Two of these parts, one above the other, hold an electronics cabinet in front of a driverless carrier's roll bar.

- The roll bar's two legs are upright steel tubes, 48.3 mm thick, with centres 550 mm apart. The parts are fixed to their front sides for good.
- The cabinet's flat back has M8 threads 380 mm apart in two rows, at heights 265 mm apart. Its bolts are put in from behind, so that it can be taken off complete.
- Cabinet and contents weigh 25 kg, with the centre of mass about 90 mm before its back.
- Reckon with shocks of 5 g in any direction.
- People handle the cabinet here when servicing it.
- Rain and engine vibration; 50 parts a year.

A straight flat bar across both legs gives the cabinet a level seat and needs no brackets. I use 40 × 10 mm S235, 560 mm long, welded to the tubes. A tube touches a flat bar only along a line, 275 mm from the middle, so the bar runs 5 mm past that line for the weld.

The worst shock is forward. 5 g on 25 kg is 1.23 kN, half on each bar, and the cabinet's overhang can add 0.4 kN to one of them. Each bolt then pulls about 0.5 kN, 85 mm from its leg, which gives 43 N m. Through the 9 mm hole the modulus is 31 × 10² / 6 = 517 mm³, so the stress is 84 MPa.

Laser cutting makes the outline with its 4 mm corners; the two holes are made in a jig. The edges are brushed because hands meet them, and the bar is powder-coated with the roll bar.

The model, in OpenSCAD:

```openscad
// Cabinet bar.

$fn = 96;

SIDES = [1, -1];
CLEAR_8 = 9;       // clearance hole for M8
EDGE_BREAK = 0.3;  // on the cut edges of both faces
POST_X = 275;
BAR_FRONT = 665;
CABINET_Y = [500, 655];
CABINET_BOLTS = [for (s = SIDES) s * 190];

length = 2 * (POST_X + 5);
height = 40;
thickness = BAR_FRONT - CABINET_Y[1];
corner_r = 4;
eps = 0.01;

// A round post with both rims chamfered.
module corner(r, h, edge) {
    cylinder(r = r - edge, h = h);
    translate([0, 0, edge])
        cylinder(r = r, h = h - 2 * edge);
}

// A plate with rounded corners, its outline chamfered on both faces.
module plate(size, r, edge) {
    hull()
        for (x = SIDES, y = SIDES)
            translate([x * (size[0] / 2 - r), y * (size[1] / 2 - r), 0])
                corner(r, size[2], edge);
}

rotate([-90, 0, 0])
    difference() {
        plate([length, height, thickness], corner_r, EDGE_BREAK);
        for (x = CABINET_BOLTS)
            translate([x, 0, -eps])
                cylinder(d = CLEAR_8, h = thickness + 2 * eps);
    }
```
